A patrol robot's sheet-metal belly needs a replaceable guard where stones and kerbs strike it between the front tyres, with up to 400 N of drive thrust behind the blow. Measured from the ground midway between the wheels, the belly's front wall stands at x 256 mm and is 260 wide; at 113 high it turns back at 45° to the floor at 72, round an outside radius of 7, and it offers M4 threads at y ±55, two of them 152 high and two 30 down the slope from the corner. Sensor brackets begin at 174 high, the shop's tumbler takes 300 mm, and 60 guards are needed a year.

Scraping and blows call for a plate that lies flat on the wall, so that the 400 N pass straight into the belly and do not bend the guard. I cut it from 1.9 mm 5052 by laser and give it one 45° bend, whose inside radius of 7 mm nests on the belly's own corner.

It is 250 mm wide, which covers nearly the whole wall and still fits the tumbler. It rises to 162, clear of the sensor brackets, and runs 55 mm down the slope, where an obstacle first meets the belly. That slope is 58 mm long, and its last 3 mm belong to the floor's bend, so the guard stops there, with its edge 0.8 mm above the floor. A 42 mm leg would leave the lowest 16 mm bare, and a stone 72 to 82 mm high would strike the belly itself. The four holes are 4.5 mm, for low button heads.

I anodise it instead of painting it, as a coat of paint would chip off here first.

The part in CadQuery (millimetres):

```python
"""Skid plate."""

import math
import cadquery as cq

SHEET, BEND_R = 3.04, 4                      # 5052 sheet of the chassis and frames
THIN = 1.9
BEND_OUT = SHEET + BEND_R
CLEAR = {2.5: 2.9, 3: 3.4, 4: 4.5, 5: 5.5, 6: 6.6, 8: 9}
TUB_Z = 72
TUB_FRONT = 256
TUB_CHAMFER = 41
SKID_Y, SKID_TOP, SKID_LEG, SKID_SCREW_Y = 125, 162, 55, 55   # the leg ends just short of the floor's bend

SIDES = (1, -1)
SKID_SLOPE = cq.Plane(origin=(TUB_FRONT, 0, TUB_Z + TUB_CHAMFER), xDir=(0, 1, 0), normal=(1, 0, -1))

slant = math.sin(math.radians(45))
knee, leg = TUB_Z + TUB_CHAMFER, SKID_LEG * slant
reach = BEND_OUT * math.tan(math.radians(22.5))   # from the knee to the ends of its bend
bend_x, bend_z = TUB_FRONT - reach * slant, knee - reach * slant
step = THIN * slant

plate = (
    cq.Workplane("XZ")
    .moveTo(TUB_FRONT, SKID_TOP)
    .lineTo(TUB_FRONT, knee + reach)
    .tangentArcPoint((bend_x, bend_z), relative=False)
    .lineTo(TUB_FRONT - leg, knee - leg)
    .line(step, -step)
    .lineTo(bend_x + step, bend_z - step)
    .tangentArcPoint((TUB_FRONT + THIN, knee + reach), relative=False)
    .lineTo(TUB_FRONT + THIN, SKID_TOP)
    .close()
    .extrude(SKID_Y, both=True)
)

front_screws = (
    cq.Workplane("YZ", origin=(TUB_FRONT, 0, 0))
    .pushPoints([(s * SKID_SCREW_Y, SKID_TOP - 10) for s in SIDES])
    .circle(CLEAR[4] / 2)
    .extrude(THIN)
)
slope_screws = (
    cq.Workplane(SKID_SLOPE)
    .pushPoints([(s * SKID_SCREW_Y, -30) for s in SIDES])
    .circle(CLEAR[4] / 2)
    .extrude(THIN)
)

result = plate.cut(front_screws).cut(slope_screws)
```
